- One piece carries the electronics of a four-rotor craft and holds its rotors. Used indoors; 8,000 a year.
- Datum: the craft's centre, nose towards −y. Shafts lie 46 mm out on the diagonals.
- Clip-on rotor carriers take a bar 3.0 × 1.6 mm, with its tip at 40 mm. Inward of 29 mm their slots flare at 27.35 mm radius. At 37 mm, noses of 0.65 mm radius reach 0.25 mm inside both edges.
- Header pins: 0.5 mm square, two rows of ten, 2 mm pitch, at x ±11.
- Motor sockets: two 0.32 mm pins, 1.25 mm apart, 17.8 mm out on each diagonal.
- Supply leads, 1.5 mm thick: soldered at (−4, 15.1) and (−6.4, 15.1); they get tugged.
- USB socket: 5 mm long, centred on x 2.3, mouth at y 18.3.
- Antenna: ahead of a battery that ends at y −15.5.
- Loads: 1.24 N upward 51 mm out; 3 N sideways at a shaft.

The plate has to be circuit and structure at once, so it is FR4 circuit board, 1.6 mm thick, drilled and routed to an X.

The arms are 3 mm wide, as the carriers ask. They run into arcs of 27.5 mm radius, which follow the slots with 0.15 mm to spare and widen the arm as the bending grows. The upward load gives about 1.24 × 24 / 1.37 mm³ = 22 MPa, far below the 300 MPa or so of FR4. The notches are 0.3 mm deep, so the noses do not touch bottom.

The header pins get 0.9 mm holes and the motor sockets 0.5 mm. Behind the solder points, the supply leads pass through 2 mm holes in a lobe of the tail, so a tug bears first on the edges of the holes. Beside the lobe the tail stops at y 17.3, so the USB mouth stands 1 mm proud.

A 2 mm wide nose carries the antenna to y −18.6, clear of the battery. Two 2.1 mm eyelets sit at x ±15.

The model, in CadQuery:

```python
"""Frame board."""

import math
import cadquery as cq

BOARD_T = 1.6
ARM_TIP = 80 / 2
ARM_W = 3
WAIST_R = 27.5  # the arc that joins two arms
WAIST_U = WAIST_R + ARM_W / 2  # where it meets the straight arm
NOTCH_U, NOTCH_R, NOTCH_DEEP = 37, 0.6, 0.3
CORNER_R = 0.5
EYE_X, EYE_D, LOBE_R, LOBE_BLEND = 30 / 2, 2.1, 1.8, 1
NOSE_W, NOSE_Y, NOSE_BLEND = 2, -18.6, 3
TAIL_W, TAIL_Y, TAIL_BLEND = 15, 17.3, 2.2
RELIEF_XS, RELIEF_Y, RELIEF_D = (-4.3, -6.8), 19, 2  # strain relief of the pigtail
PIGTAIL_XS, PIGTAIL_Y, PIGTAIL_HOLE = (-4, -6.4), 15.1, 1  # plus, minus
CHARGE_PADS, CHARGE_HOLE = ((6.9, 11.1), (6.9, 9.5)), 0.7  # spare 5 V input
PITCH, WAYS, ROW_X = 2, 10, 22 / 2
PIN_HOLE = 0.9
MOTOR_PIN_U = 17.8
MOTOR_PITCH = 1.25
MOTOR_PIN_HOLE = 0.5


def nearest(body, *points):
    uprights = body.edges("|Z")
    return body.newObject(
        [uprights.edges(cq.selectors.NearestToPointSelector((x, y, BOARD_T / 2))).val() for x, y in points]
    )


def frame_blank():
    waist_centre = WAIST_U * math.sqrt(2)
    waist_y = waist_centre - WAIST_R
    blank = (
        cq.Workplane("XY")
        .box(waist_centre, waist_centre, BOARD_T, centered=(True, True, False))
        .faces(">Z")
        .workplane(origin=(0, 0, 0))
        .polarArray(waist_centre, 0, 360, 4)
        .circle(WAIST_R)
        .cutThruAll()
    )
    arm = (
        cq.Workplane("XY")
        .box(2 * ARM_TIP, ARM_W, BOARD_T, centered=(True, True, False))
        .edges("|Z")
        .fillet(CORNER_R)
        .faces(">Z")
        .workplane(origin=(0, 0, 0))
        .rarray(2 * NOTCH_U, ARM_W + 2 * (NOTCH_R - NOTCH_DEEP), 2, 2)
        .circle(NOTCH_R)
        .cutThruAll()
    )
    for angle in (45, 135):
        blank = blank.union(arm.rotate((0, 0, 0), (0, 0, 1), angle))

    lobes = cq.Workplane("XY").slot2D(2 * EYE_X + 2 * LOBE_R, 2 * LOBE_R).extrude(BOARD_T)
    blank = blank.union(lobes)
    blank = nearest(blank, *[(i * waist_y, j * LOBE_R) for i in (1, -1) for j in (1, -1)]).fillet(LOBE_BLEND)

    nose = (
        cq.Workplane("XY")
        .box(NOSE_W, -NOSE_Y, BOARD_T, centered=(True, False, False))
        .edges("|Z")
        .fillet(CORNER_R)
        .translate((0, NOSE_Y, 0))
    )
    blank = blank.union(nose)
    blank = nearest(blank, (NOSE_W / 2, -waist_y), (-NOSE_W / 2, -waist_y)).fillet(NOSE_BLEND)

    tail = cq.Workplane("XY").box(TAIL_W, RELIEF_Y, BOARD_T, centered=(True, False, False))
    blank = blank.union(tail)
    blank = nearest(blank, (TAIL_W / 2, waist_y), (-TAIL_W / 2, waist_y)).fillet(TAIL_BLEND)

    step = (
        cq.Workplane("XY")
        .box(TAIL_W, 2 * LOBE_R, BOARD_T, centered=False)
        .translate((RELIEF_XS[0], TAIL_Y, 0))
    )
    relief = (
        cq.Workplane("XY")
        .center(sum(RELIEF_XS) / 2, RELIEF_Y)
        .slot2D(RELIEF_XS[0] - RELIEF_XS[1] + 2 * LOBE_R, 2 * LOBE_R)
        .extrude(BOARD_T)
    )
    blank = blank.cut(step).union(relief)
    return nearest(blank, (RELIEF_XS[0] + CORNER_R, TAIL_Y), (-TAIL_W / 2, TAIL_Y + 0.1)).fillet(CORNER_R)


result = (
    frame_blank()
    .faces(">Z")
    .workplane(origin=(0, 0, 0))
    .pushPoints([(-EYE_X, 0), (EYE_X, 0)])
    .hole(EYE_D)
    .rarray(2 * ROW_X, PITCH, 2, WAYS)
    .hole(PIN_HOLE)
    .pushPoints([(x, RELIEF_Y) for x in RELIEF_XS])
    .hole(RELIEF_D)
    .pushPoints([(x, PIGTAIL_Y) for x in PIGTAIL_XS])
    .hole(PIGTAIL_HOLE)
    .pushPoints(CHARGE_PADS)
    .hole(CHARGE_HOLE)
    .transformed(rotate=(0, 0, 45))
    .rarray(2 * MOTOR_PIN_U, MOTOR_PITCH, 2, 2)
    .hole(MOTOR_PIN_HOLE)
    .transformed(rotate=(0, 0, 90))
    .rarray(2 * MOTOR_PIN_U, MOTOR_PITCH, 2, 2)
    .hole(MOTOR_PIN_HOLE)
)
```
